- Lifts 6 mm noodles out of the grooves of a pasta cutting roller.
- Datum: the roller's axis and the middle of its length. Positions are (away from the mating roller, up) in mm, taking the line between the two axes as level.
- Roller: 18 mm across, groove floors 12 mm. Eleven grooves, 6.15 mm wide, lie at 12 mm pitch, centred from −63 to +57; a twelfth runs from 65.9 to 72.8. The mating roller's axis is 17 mm away; the facing sides move down.
- End plates: 148 mm apart, 1.5 mm thick, each with two slots 1.5 mm wide. One is 4.2 long at (−0.6, −13.5), 78.5° below level; one 4.7 long at (5.6, −17.1), 13.5° below level.
- Light load; touches dough; brushed clean.
- The same piece, turned round, serves the mating roller: 200,000 a year.

Each tooth must lie on a groove's floor and meet the noodle end-on. The comb's blade is therefore tangent to the 12 mm floor, 25° below the line between the rollers, and runs down and back from there.

It is stainless 304, 0.5 mm thick, notched and bent in a progressive die. Teeth are 0.2 mm clear of the groove's walls on each side, so most are 5.75 mm wide. They are 8.5 mm long: the solid part of the blade then starts 10.4 mm from the axis, 1.4 mm outside the lands.

The blade is 16 mm long and ends in a 7.5 mm heel, which stiffens it between the plates. Blade and heel each carry a tab at both ends, 4 mm wide. They lie 13.5° off the slots' directions, so the thin tabs measure 1.42 mm across the 1.5 mm slots and bear on both sides.

The model, in CadQuery:

```python
"""Wide comb."""

from math import cos, radians, sin
import cadquery as cq


def polar(r, angle, centre=(0, 0)):
    return centre[0] + r * cos(radians(angle)), centre[1] + r * sin(radians(angle))


HALF = 74  # from the middle to the inner face of a plate
PLATE_T = 1.5
BUSH_COLLAR = 0.8
END_PLAY = 0.4
CUTTER_CORE = 12
WIDE = 6
CUT_WIDTH = 144
CUT_PLAY = 0.15
CUT_END = HALF - BUSH_COLLAR - END_PLAY
COMB_LEAN, COMB_T, COMB_TOOTH, COMB_PLAY = 25, 0.5, 8.5, 0.2
COMB_R = 1  # inside the bend
STRIP_END = HALF - 0.1
TAB_W, TAB_END, TAB_LEAD = 4, HALF + 2.8, 1
COMB_TIP = polar(CUTTER_CORE / 2 + COMB_T / 2 + 0.005, 180 + COMB_LEAN)
COMB_HEEL = polar(16, 270 + COMB_LEAN, COMB_TIP)
COMB_FOOT = (COMB_HEEL[0] + 7.5, COMB_HEEL[1])
COMB_TABS = [(COMB_TIP, 270 + COMB_LEAN, 12), (COMB_HEEL, 0, 4.5)]  # start and direction of the leg, distance along it


def tab_outline():
    """A pair of tabs with tapered noses, as (across, along the strip) corners."""
    side = [(TAB_W / 2 - TAB_LEAD, -TAB_END), (TAB_W / 2, -HALF - PLATE_T), (TAB_W / 2, HALF + PLATE_T), (TAB_W / 2 - TAB_LEAD, TAB_END)]
    return side + [(-u, -v) for u, v in side]


def tabbed_strip():
    """A bent strip that lies between the plates, with its tabs at both ends."""
    # the corners of the bend lie on the bisector of the two legs
    bisector = (90 + COMB_LEAN) / 2
    reach = COMB_T / 2 / cos(radians((90 - COMB_LEAN) / 2))
    inner = polar(reach, bisector, COMB_HEEL)
    outer = polar(-reach, bisector, COMB_HEEL)
    strip = (
        cq.Workplane("XY")
        .polyline([
            polar(COMB_T / 2, COMB_LEAN, COMB_TIP),
            inner,
            (COMB_FOOT[0], COMB_FOOT[1] + COMB_T / 2),
            (COMB_FOOT[0], COMB_FOOT[1] - COMB_T / 2),
            outer,
            polar(-COMB_T / 2, COMB_LEAN, COMB_TIP),
        ])
        .close()
        .extrude(STRIP_END, both=True)
    )
    strip = strip.edges(cq.selectors.NearestToPointSelector((*inner, 0))).fillet(COMB_R)
    strip = strip.edges(cq.selectors.NearestToPointSelector((*outer, 0))).fillet(COMB_R + COMB_T)
    for start, angle, along in COMB_TABS:
        plane = cq.Plane(
            origin=(*polar(along, angle, start), 0),
            xDir=(*polar(1, angle), 0),
            normal=(*polar(1, angle - 90), 0),
        )
        strip = strip.union(cq.Workplane(plane).polyline(tab_outline()).close().extrude(COMB_T / 2, both=True))
    return strip


def grooves(noodle):
    """The grooves of a cutting roller as (from, to); the last one of each roller runs out at its end."""
    starts = [-CUT_WIDTH / 2 + noodle * (2 * k + 1) for k in range(CUT_WIDTH // noodle // 2)]
    spans = [(z - CUT_PLAY / 2, z + noodle + CUT_PLAY / 2) for z in starts]
    spans[-1] = (spans[-1][0], CUT_END)
    return spans


def comb_gaps(noodle):
    """The notches between a comb's teeth as (from, to)."""
    edges = [-HALF, *(z for a, b in grooves(noodle) for z in (a + COMB_PLAY, b - COMB_PLAY)), HALF]
    return list(zip(edges[::2], edges[1::2]))


noodle = WIDE

notches = cq.Workplane(
    cq.Plane(
        origin=(*COMB_TIP, 0),
        xDir=(*polar(1, 270 + COMB_LEAN), 0),
        normal=(*polar(1, 180 + COMB_LEAN), 0),
    )
)
for a, b in comb_gaps(noodle):
    notches = notches.moveTo(0, (a + b) / 2).rect(2 * COMB_TOOTH, b - a)
notches = notches.extrude(COMB_T, both=True)

result = tabbed_strip().cut(notches)
```
